A small indoor rover needs an upper floor for its electronics, cheap and easy to alter. One piece.

Datum: the chassis plate's front edge on the centreline; x runs to the rear, y to the right, in mm. Four M3 studs hold it from below at 27.5/±27 and 92.5/±25. On top go:
- a stick-on breadboard, 35 x 46, centred at 20.5/0;
- a battery clip with M3 screws at 69/-8 and 69/5;
- a controller board from 101.4 to 170, on M3 posts at 104.0/-8.9, 104.0/19.1 and 156.0/24.1.

A lead clamp sticks to the underside at 146/9. The tracks run 35.5 either side of the centreline and nearly reach this level. Leads rise at about 178.

Plugging in a board presses with about 30 N at x = 136. People will also lift the whole rover, 520 g, by this part.

A flat board with nine holes needs nothing better than planed pine strip, sawn to length and drilled in a jig. It is light, insulates the boards' solder side, and the group can add a screw anywhere.

It runs from 2.5 to 167.5 mm, 165 mm in all. That supports the whole breadboard and all three posts, and stops short of the rising leads. The width of 64 mm leaves 5 mm of wood outside the front studs' centres and 3.5 mm to each track.

The thickness follows from the rear, which overhangs the last studs. Plugging in a board bends it there with 30 x 43.5 = 1,300 N mm. Across the two stud holes, 57 mm of wood 6.4 mm thick has a section modulus of 390 mm³, so the stress is 3.3 MPa, a small part of what pine bears along the grain. Lifting the rover by the rear edge loads it less.

All holes are 3.4 mm, which leaves the M3 screws some play for hand drilling. The wood stays bare, and tape and pads stick to it directly.

The part in FreeCAD (millimetres):

```python
"""Deck. Its origin is on the underside, in the middle of the front edge, 2.5 mm behind the datum."""

import FreeCAD as App
import Part
from FreeCAD import Vector

SIDES = -1, 1
M3_DRILLED = 3.4
GRID = 5
ROWS = 11
BOLT_Y = GRID * (ROWS - 1) / 2  # the outermost row of the chassis plate's 5 mm hole grid, which takes the rear studs
DECK_X, DECK_L, DECK_W, DECK_T = 2.5, 165, 64, 6.4
FRONT_PILLAR, REAR_PILLAR = (27.5, 27), (92.5, BOLT_Y)  # the front nuts stand free beside the breadboard
PILLARS = [(x, side * y) for x, y in (FRONT_PILLAR, REAR_PILLAR) for side in SIDES]
CLIP_X = 69
CLIP_BOLTS = (CLIP_X, -8), (CLIP_X, 5)
UNO_W = 53.34
UNO_REAR = 170
UNO_POSTS = (66.04, 35.56), (66.04, 7.62), (13.97, 2.54)


def on_deck(x, y):
    """A point of the controller's own drawing, in the robot's frame."""
    return UNO_REAR - x, UNO_W / 2 - y


def deck_holes():
    screws = [*PILLARS, *CLIP_BOLTS, *(on_deck(*post) for post in UNO_POSTS)]
    return [(x - DECK_X, y, M3_DRILLED) for x, y in screws]


deck = Part.makeBox(DECK_L, DECK_W, DECK_T, Vector(0, -DECK_W / 2, 0))
for x, y, diameter in deck_holes():
    deck = deck.cut(Part.makeCylinder(diameter / 2, DECK_T, Vector(x, y, 0)))

result = deck
Part.show(result)
```
